A belt idler turns on sealed 6000 bearings on a fixed 9.98 mm axle, and this spacer keeps it from wandering outward toward the track's side plate. Taking the plate's inner face as datum, the outer bearing's face is 27 mm away; its inner ring measures 10 mm inside and 15.1 mm outside, and the axle leaves through a 10.2 mm wide slot in the plate, along which it is shifted to tension the belt. The sideways push is 210 N at most, the place is wet, the wheel must keep a little end play, and 600 spacers a year are needed.

It is a plain turned ring of 6061, 26.7 mm long. That leaves 0.3 mm of end play in the 27 mm space, so tightening the side plate can't load the bearings.

The outside is 14 mm. It has to stay under the inner ring's 15.1 mm, or it would rub on the bearing's seal, and it has to be wider than the slot, or it would slip into it. At 14 mm it overlaps the slot by 1.9 mm on each side. After the 0.3 mm edge chamfer about 19 mm² bears on the plate, and 210 N gives 11 MPa there, which aluminium carries easily.

The 10.2 mm bore slides freely over the axle, so the sleeve moves along the slot with it when the belt is tensioned.

The part in CadQuery (millimetres):

```python
"""Idler sleeve."""

import cadquery as cq

TUB_W = 326
WALL_Y = TUB_W / 2
BELT_W = 75
BELT_Y = 227.5
PLATE_T = 8
INNER_Y, OUTER_Y = WALL_Y + PLATE_T, 272  # the faces of the two plates that look at each other
SPAN = OUTER_Y - INNER_Y
AXLE_SHOULDER = 14
END_PLAY = 0.3
IDLER_DISH = 20

ROLLER_SEAT = BELT_Y - BELT_W / 2 - INNER_Y
ROLLER_SLEEVE_L = SPAN - ROLLER_SEAT - BELT_W - END_PLAY
IDLER_SLEEVE_L = ROLLER_SLEEVE_L + IDLER_DISH
SLEEVE_BORE = 10.2

result = (
    cq.Workplane("XY")
    .circle(AXLE_SHOULDER / 2)
    .extrude(IDLER_SLEEVE_L)
    .faces("<Z or >Z")
    .edges()
    .chamfer(0.3)
    .faces(">Z")
    .workplane()
    .hole(SLEEVE_BORE)
)
```
